A robot's joints need end stops, six alike per robot, 360 a year. Each stands on a machined casting face, over a solid boss 44 mm across and 45 mm deep. The castings are iron or aluminium. Past five of the stops sweeps a lug, at 100 to 125 mm radius. The lug meets a bought rubber block, 30 × 28 mm and up to 50 mm long, held by one central M6 screw. A stop may carry a block on either side, square to the lug's path.

The sixth carries no block. At 130 mm radius it pushes a steel ring that begins 21 mm from the casting face, with the joint's full 2,400 N m.

Room is 38 mm in height, but less for three of the stops: the sixth hangs from the turning casting and must pass over two of the others. Their casting faces lie 61 mm apart, which leaves each head 30.5 mm at most. Towards the joint's centre there are 18.5 mm from the stop's axis, or 16 mm for the sixth, which may be turned end for end. A 3 mm sprung gauge pin, coming down on the axis, must find a mark on top.

The pushing stop sets the strength. It bears 2,400 / 0.130 = 18.5 kN. With a 30 mm head it touches the ring from 21 to 30 mm, so the lever is 25.5 mm and the moment 471 N m. On a 24 mm spigot that is 347 MPa. Mild steel S235 would yield, so the pin is 42CrMo4.

It is turned from bar, and the head's sides are then milled. The spigot is 36 mm long with 0.04 mm of interference, and is pressed in, so no screw has to carry the blow.

The head is 30 mm high, so the sixth passes over the two below it with 61 − 2 × 30 = 1 mm to spare. It is 33 mm long and widens from 22 to 38 mm. Its flanks lean 13°, which points the rubber blocks inward along the lug's curved path. Each flank has an M6 thread 9.5 mm deep, short enough that the two don't meet. The ends lie 18 and 15 mm from the axis, so the pin fits both ways round. A 2 mm notch on top takes the gauge pin.

CAD program (CadQuery, mm):

```python
"""Stop pin."""

import math
import cadquery as cq

LEAD_IN = 0.5
PRESS = 0.04
DRILL_POINT = 140
PITCH = {6: 1}
STOP_SPIGOT = (24, 36)
STOP_HEAD = 30
STOP_ENDS, STOP_FLANK, STOP_TILT = (-18, 15), 15, 13  # the pin's flanks lean, so that its buffers lie along the lug's path
ZERO_NOTCH = (2, 1)


def both(size):
    return -size / 2, size / 2


def hole_profile(kind, d, depth):
    point = lambda r, z: [(r, z), (0, z - r / math.tan(math.radians(DRILL_POINT / 2)))]
    r = d / 2
    if kind == "tap":
        core = r - PITCH[d] / 2
        return [(0, 0), (r, 0), (r, -depth), (core, -depth), *point(core, -depth - 3 * PITCH[d])[1:]] if PITCH[d] == 0 else [
            (0, 0), (r, 0), (r, -depth), (core, -depth), *point(core, -depth - 3 * PITCH[d])
        ]
    return [(0, 0), (r, 0), *point(r, -depth)]


def spun(profile):
    """A solid of revolution about z from (radius, z) corners."""
    return cq.Workplane("XZ").polyline(profile).close().revolve(360, (0, 0), (0, 1))


STOP_SIDE = [(x, (STOP_FLANK + x * math.sin(math.radians(STOP_TILT))) / math.cos(math.radians(STOP_TILT))) for x in STOP_ENDS]
STOP_CORNERS = [(x, -y) for x, y in STOP_SIDE] + STOP_SIDE[::-1]


def make_stop_pin():
    pin = (
        cq.Workplane("XY")
        .polyline(STOP_CORNERS)
        .close()
        .extrude(STOP_HEAD)
        .faces("<Z")
        .workplane(origin=(0, 0, 0))
        .circle((STOP_SPIGOT[0] + PRESS) / 2)
        .extrude(STOP_SPIGOT[1])
        .faces("<Z")
        .chamfer(LEAD_IN)
    )
    tap = spun(hole_profile("tap", 6, 9.5)).rotate((0, 0, 0), (0, 1, 0), 90).translate((STOP_FLANK, 0, STOP_HEAD / 2))
    for angle in both(180 + 2 * STOP_TILT):
        pin = pin.cut(tap.rotate((0, 0, 0), (0, 0, 1), angle))
    return pin.cut(spun(hole_profile("drill", *ZERO_NOTCH)).translate((0, 0, STOP_HEAD)))


result = make_stop_pin()
```
